On a gearbox's input shaft, two spur gears must stay apart, each close to its own bearing. This part keeps them there.

- Shaft: hexagon bar, 12.7 mm across flats, which turns both gears.
- With both gears pushed out against their bearings, their facing sides are 45.0 mm apart. Leave a few tenths of a millimetre of end play.
- One of the gears has 18 teeth, module 1.25. The wheel that meshes with it starts level with the part's end, and its tooth tips come within 10 mm of the shaft's axis.
- Spur gears, so there is no steady thrust. The part turns with the shaft at up to 1,870 rpm.
- Greasy, indoors.
- Quantity: two, for one robot.

Nothing here carries torque, so the part needs no hexagonal bore. A 12.7 mm hexagon measures 14.7 mm over its corners, and a plain 15 mm bore slides over them.

The outside is 18 mm. The meshing wheel's tips pass 10 mm from the axis, so a 9 mm radius leaves 1 mm even if end play lets the wheel run past the spacer's end. The wall is then 1.5 mm, ample for a part that only locates.

A length of 44.6 mm leaves 0.4 mm of play in the 45.0 mm gap, so the stack cannot load the bearings endwise. I turn it from 6061 bar, which is light and quick to cut, with both ends faced square and the edges broken by 0.3 mm.

CAD program (OpenSCAD, mm):

```openscad
// Long spacer.

$fn = 96;

FRAME_Y = 356;
BOX_W = 70;
BOX_Y = FRAME_Y - BOX_W;
FACE = 10;
BOSS = 1;
BEARING_LIP = 1.5;
STACK_Y0 = BOX_Y + BEARING_LIP;
STACK_Y1 = FRAME_Y - BEARING_LIP;
END_PLAY = 0.2;
HUB = FACE + BOSS;
SPACER_D = 18;
SPACER_BORE = 15;
LONG_SPACER_L = STACK_Y1 - STACK_Y0 - 2 * (HUB + END_PLAY);

bore = SPACER_BORE;
d = SPACER_D;
length = LONG_SPACER_L;
edge = 0.3;

// Sweeps a profile of (radius, z) points about Z.
module turn(profile) {
    rotate_extrude()
        polygon(profile);
}

function ring_profile(bore, d, length, edge, z = 0) =
    let (r = bore / 2, R = d / 2, top = z + length)
    [
        [r + edge, z], [R - edge, z],
        [R, z + edge], [R, top - edge],
        [R - edge, top], [r + edge, top],
        [r, top - edge], [r, z + edge]
    ];

turn(ring_profile(bore, d, length, edge));
```
